- Main body of a survey drone's left wing. A glued cover closes most of its underside.
- Datum: x from the aircraft's centre, y aft of the main spar, z above the flat underside.
- Root at x = 90: chord from y = −85 to 215, 37 mm thick. Tip within x = 1,200.
- Spar tubes at z = 15.5: 22 mm to x = 480, then 20 mm to x = 720, at y = 0; 14 mm to x = 401 at y = 80.
- Boom fitting: 38 mm wide at x = 374, from y = −37 to 117, inserted from below.
- Between the spars, at y = 42: the wing connector at the root, 54 mm wide, then leads and two speed controllers.
- Latch pin: 6 mm, from the root to x = 110 at y = −31, z = 15.5.
- Airspeed sensor: 26 × 20 × 12 mm, at x = 780, y = 27.
- Aileron: x = 428 to 940, hinged at y = 153, z = 6.5, on 3 mm pins at x = 470, 685 and 900. Its servo is at x = 560.
- A 4 mm airspeed tube must stay out of rotor wash, which reaches x = 577.
- Lift: 39 N at 18 m/s, 137 N at worst.
- 300 a year.

The spars carry the bending as far as x = 720, where they end, so up to there the body only has to hold its shape and pass the lift inward. Beyond, the foam bends by itself: 29% of the wing's area takes 40 N at worst, 160 mm further out, which makes 6.4 N m. Two 4 mm skins, 172 mm wide and 24 mm apart, carry that at about 0.4 MPa, against roughly 1 MPa for foam of this density. Moulded foam does that at 300 a year. At 150 g per litre a solid wing would be too heavy, so I core it into 15 cells under a 4 mm skin, with webs from 5 mm thick between neighbours.

Cells, spar grooves, servo pocket and the boom fitting's seat all open downward, so the mould parts in one direction; the cells' walls lean 2° for release. The spar tubes and the boom fitting are laid in from below before the cover goes on.

The chord stays near 300 mm where the boom loads enter, narrows to 246 mm at x = 800 and rounds off to a tip at x = 1,080.

The hinge holes, 3.1 mm, run across the mould's draw and are drilled in a jig. So is the airspeed tube's hole at x = 780, 203 mm beyond the rotor.

The part in CadQuery (millimetres):

```python
"""Left wing. Here y = 0 lies 85 mm aft of the main spar, so the brief's y is this program's y + 85; x and z are the same."""

import math
import cadquery as cq

PLY = 3  # birch plywood
PLAY = 0.2  # round glued and slotted pieces
DRAFT = 2
ROOT_X = 90
EDGE = 3
WING = [(ROOT_X, -170, 130), (300, -170, 130), (430, -168, 128), (560, -162, 124), (680, -150, 120), (800, -131, 115),
        (920, -104, 109), (1000, -78, 104), (1050, -46, 100), (1072, -12, 96), (1080, 24, 90)]
WING_FOIL = [(100, 0), (90, 2.9), (80, 5.4), (65, 8.6), (50, 10.9), (40, 11.8), (30, 12.1), (20, 11.7), (12, 10.5), (6, 8.6),
             (2.5, 6.7), (0.6, 4.9), (0, 3.3), (0.6, 2.1), (2.5, 1.1), (6, 0.35), (12, 0)]  # per cent of the chord
SPAR_H, MAIN_Y, REAR_Y = 15.5, -85, -5
MAIN_JOINER_LENGTH = 800
# diameter and length
MAIN_SLEEVE, REAR_SLEEVE = (22, 393), (14, 314)  # they pass through the wing's root rib and locate it
SLEEVE_X = ROOT_X - PLY
OUTER_SPAR = (19.85, 320)
OUTER_SPAR_X = MAIN_JOINER_LENGTH / 2 + PLAY
SKIN = 4  # over and under the wing's cells
COVER = [(ROOT_X, -152), (430, -150), (560, -145), (680, -134), (800, -116), (920, -91), (990, -70), (990, 54), (578, 54), (578, -8),
         (519, -8), (519, 54), (418, 54), (418, 92), (ROOT_X, 92)]  # the wing's underside, notched round the servo
CRADLES = [(ROOT_X, -127), (120, -127), (120, -100), (726, -100), (726, -69), (120, -69), (120, -17), (406, -17), (406, 6), (ROOT_X, 6)]
CELL_AHEAD, CELL_BEHIND = MAIN_Y - 14.5, MAIN_Y + 15.5  # the main spar's web
CELLS = [(115, 230, -147, -147, CELL_AHEAD), (235, 350, -147, -146, CELL_AHEAD), (398, 560, -146, -141, CELL_AHEAD), (565, 726, -140, -123, CELL_AHEAD),
         *((x0, x1, CELL_BEHIND, CELL_BEHIND, -16.5) for x0, x1 in ((100, 230), (235, 350))), (98, 230, 5.5, 5.5, 88), (235, 350, 5.5, 5.5, 88), (355, 410, 38, 38, 88),
         *((x0, x1, CELL_BEHIND, CELL_BEHIND, rear) for x0, x1, rear in ((415, 514, 50), (519, 578, -12), (583, 726, 50))),
         (731, 770, -122, -116, 50), (790, 880, -114, -95, 50), (885, 985, -94, -67, 50)]
CELL_CORNER = 4
CHANNEL_Y, CHANNEL_W, CHANNEL_Z, CHANNEL_END = -43, 54.4, (SKIN, 27), 425  # cable way between the spars
PITOT_X = 780
PITOT_H = 9
PITOT_D = 4
PITOT_END = -92
SENSOR_Y, SENSOR_SIZE = -58, (26, 20, 12)
GROOVE_W, GROOVE_TOP = 5, 12  # for servo and sensor leads
LATCH_Y = -116
PIN_D = 6
PIN_TAIL = 110
BOOM_X = 374
CLAMP_W = 38
RIB_Y = (-122, 32)
RIB_WALL = 3
AILERON_X, AILERON_HINGE, AILERON_HORN, AILERON_PINS = (428, 940), (68, 6.5), 560, (470, 685, 900)
HINGE_GAP = 2.5
END_GAP = 1.5
HINGE_D = 3
HINGE_LEG = 13
KNUCKLE_D = 4
SERVO, SERVO_AHEAD, SERVO_AXIS, SERVO_TOP, SERVO_EARS = (28, 29, 13), 38, 6.5, -6, (40, 2, -12)
LEAD_PLUG = (26, 11, 4)
WING_PLUG_X = 509


def block(x, y, z):
    """A box between two values on each axis."""
    return cq.Workplane(origin=(x[0], y[0], z[0])).box(x[1] - x[0], y[1] - y[0], z[1] - z[0], centered=False)


def span(middle, size):
    return middle - size / 2, middle + size / 2


def running_sum(steps):
    run = [0]
    for step in steps:
        run.append(run[-1] + step)
    return run


def eased(rows, count):
    """Rows at even steps, on curves that pass through the given ones and never overshoot them."""
    steps = [math.hypot(b[0] - a[0], max(abs(v - u) for u, v in zip(a[1:], b[1:]))) for a, b in zip(rows, rows[1:])]
    rates = [[(v - u) / h for u, v in zip(a, b)] for a, b, h in zip(rows, rows[1:], steps)]
    slopes = [rates[0], *([2 * p * q / (p + q) if p * q > 0 else 0 for p, q in zip(a, b)] for a, b in zip(rates, rates[1:])), rates[-1]]
    run, out = running_sum(steps), []
    for i in range(count):
        s = run[-1] * i / (count - 1)
        k = min(sum(r <= s for r in run), len(steps)) - 1
        h, t = steps[k], (s - run[k]) / steps[k]
        out.append([(1 + 2 * t) * (1 - t) ** 2 * a + t * (1 - t) ** 2 * h * p + t * t * (3 - 2 * t) * b + t * t * (t - 1) * h * q
                    for a, b, p, q in zip(rows[k], rows[k + 1], slopes[k], slopes[k + 1])])
    return out


def wing_section(x, front, rear):
    per_cent, nose = (rear - front) / 100, WING_FOIL.index(min(WING_FOIL))
    points = [cq.Vector(x, front + u * per_cent, h * per_cent + EDGE * u / 100 * (k < nose)) for k, (u, h) in enumerate(WING_FOIL)]
    heel = cq.Vector(x, rear, 0)
    parameters = running_sum(math.dist(a, b) ** 0.5 for a, b in zip(WING_FOIL, WING_FOIL[1:]))
    return cq.Wire.assembleEdges([cq.Edge.makeSpline(points, parameters=parameters),
                                  cq.Edge.makeLine(points[-1], heel), cq.Edge.makeLine(heel, points[0])])


WING_STATIONS = eased(WING, 26)


def surface_gap(ends):
    """What the wing gives up to its aileron."""
    return block((ends[0] - END_GAP, ends[1] + END_GAP), (-HINGE_GAP, 150), (-40, 40))


def servo_pocket(horn, drop):
    """Open to the underside. The servo lies on its side and is glued to the pocket's floor."""
    height, length, width = SERVO
    z = (-40, width / 2 - drop)
    middle = SERVO_AXIS - length / 2
    return (
        block((SERVO_TOP - height - PLAY, SERVO_TOP + PLAY), span(middle, length + 2 * PLAY), z)
        .union(block(span(SERVO_EARS[2], SERVO_EARS[1] + 1), span(middle, SERVO_EARS[0] + 1), z))
        .union(block((SERVO_TOP - 1, 8), span(0, 24), z).edges("|Z").fillet(2))
        .translate((horn, -SERVO_AHEAD, 0))
    )


SERVO_LEAD_AT = (SERVO_TOP - SERVO[0], -SERVO_AHEAD - 20)  # where the lead leaves the servo, from the horn on the hinge line
SERVO_GROOVE = [(CHANNEL_END - 5, CHANNEL_Y), (CHANNEL_END + 20, CHANNEL_Y), (CHANNEL_END + 66, AILERON_HINGE[0] + SERVO_LEAD_AT[1]),
                (AILERON_HORN + SERVO_LEAD_AT[0] + 2, AILERON_HINGE[0] + SERVO_LEAD_AT[1])]


def cover_blank(grow):
    """The underside's skin, with cradles that rise to the middle of the spars."""
    blank = cq.Workplane()
    for outline, top in ((COVER, SKIN), (CRADLES, SPAR_H)):
        blank = blank.union(
            cq.Workplane(origin=(0, 0, -1)).polyline(outline).close().offset2D(grow, "intersection").extrude(top + 1)
        )
    return blank


def wing_cells(skin):
    height = 3 * SPAR_H
    cells = []
    for x0, x1, front0, front1, rear in CELLS:
        sections = []
        for z in (0, height):
            lean = z * math.tan(math.radians(DRAFT))
            plan = cq.Wire.makePolygon([cq.Vector(x0 + lean, front0 + lean, z), cq.Vector(x1 - lean, front1 + lean, z),
                                        cq.Vector(x1 - lean, rear - lean, z), cq.Vector(x0 + lean, rear - lean, z)], close=True)
            sections.append(plan.fillet2D(CELL_CORNER, plan.Vertices()))
        cells.append(cq.Solid.makeLoft(sections, True))
    return cq.Workplane(obj=cq.Compound.makeCompound(cells)).intersect(skin.translate((0, 0, -SKIN)))


def wing_hollows():
    """What wing and spar cover leave free between them: spar grooves, the cable way, and seats for the boom rib and the units."""
    inside = ROOT_X - 5
    hollows = block((inside, CHANNEL_END), span(CHANNEL_Y, CHANNEL_W), CHANNEL_Z)
    for y, d, end in ((MAIN_Y, MAIN_SLEEVE[0], SLEEVE_X + MAIN_SLEEVE[1]), (MAIN_Y, OUTER_SPAR[0], OUTER_SPAR_X + OUTER_SPAR[1]),
                      (REAR_Y, REAR_SLEEVE[0], SLEEVE_X + REAR_SLEEVE[1]), (LATCH_Y, PIN_D, PIN_TAIL)):
        hollows = hollows.union(
            cq.Workplane("YZ", origin=(inside, y, SPAR_H)).circle((d + PLAY) / 2).extrude(end + PLAY - inside)
        )
    x, (y0, y1) = BOOM_X - (CLAMP_W + PLAY) / 2, (RIB_Y[0] - PLAY / 2, RIB_Y[1] + PLAY / 2)
    main, rear = (SPAR_H + sleeve[0] / 2 + RIB_WALL + PLAY / 2 for sleeve in (MAIN_SLEEVE, REAR_SLEEVE))
    rib_seat = (
        cq.Workplane("YZ", origin=(x, 0, 0))
        .polyline([(y0, -1), (y1, -1), (y1, SPAR_H + 2), (REAR_Y + 10, rear), (MAIN_Y + 15, main), (y0, main)])
        .close()
        .extrude(CLAMP_W + PLAY)
    )
    # the sensor is taped to this pocket's roof
    sensor_seat = block(span(PITOT_X, SENSOR_SIZE[0] + PLAY), span(SENSOR_Y, SENSOR_SIZE[1] + PLAY), (-1, SENSOR_SIZE[2]))
    return hollows.union(rib_seat).union(sensor_seat)


def lead_grooves():
    z = (-1, GROOVE_TOP)
    middle = sum(z) / 2
    path = cq.Wire.makePolygon([cq.Vector(x, y, middle) for x, y in SERVO_GROOVE]).fillet(15)
    return (
        cq.Workplane("YZ", origin=(*SERVO_GROOVE[0], middle))
        .rect(GROOVE_W, GROOVE_TOP + 1)
        .sweep(path)
        # the plug draws out past the servo's place
        .union(block((WING_PLUG_X - LEAD_PLUG[0] / 2 - 1, SERVO_GROOVE[3][0]), span(SERVO_GROOVE[3][1], LEAD_PLUG[1] + 1), z))
        .union(block((CHANNEL_END - 5, PITOT_X), span(SENSOR_Y, GROOVE_W), z))
        .union(block(span(PITOT_X, 8), (PITOT_END - 4, SENSOR_Y), z))
    )


def wing_pockets():
    """All that is open to the wing's underside, but for the cells."""
    return (
        cover_blank(PLAY)
        .union(wing_hollows())
        .union(servo_pocket(AILERON_HORN, 0).translate((0, *AILERON_HINGE)))
        .union(lead_grooves())
    )


wing_skin = cq.Workplane(obj=cq.Solid.makeLoft([wing_section(*row) for row in WING_STATIONS]))

hinge_holes = (
    cq.Workplane("XZ", origin=(0, AILERON_HINGE[0] - KNUCKLE_D / 2, AILERON_HINGE[1]))
    .pushPoints([(x, 0) for x in AILERON_PINS])
    .circle((HINGE_D + 0.1) / 2)
    .extrude(HINGE_LEG - 1.5)
)
pitot_hole = cq.Workplane("XZ", origin=(PITOT_X, PITOT_END, PITOT_H)).circle((PITOT_D + 0.1) / 2).extrude(48)

result = (
    wing_skin
    .cut(surface_gap(AILERON_X).translate((0, *AILERON_HINGE)))
    .cut(wing_pockets())
    .cut(wing_cells(wing_skin))
    .cut(hinge_holes)
    .cut(pitot_hole)
)
```
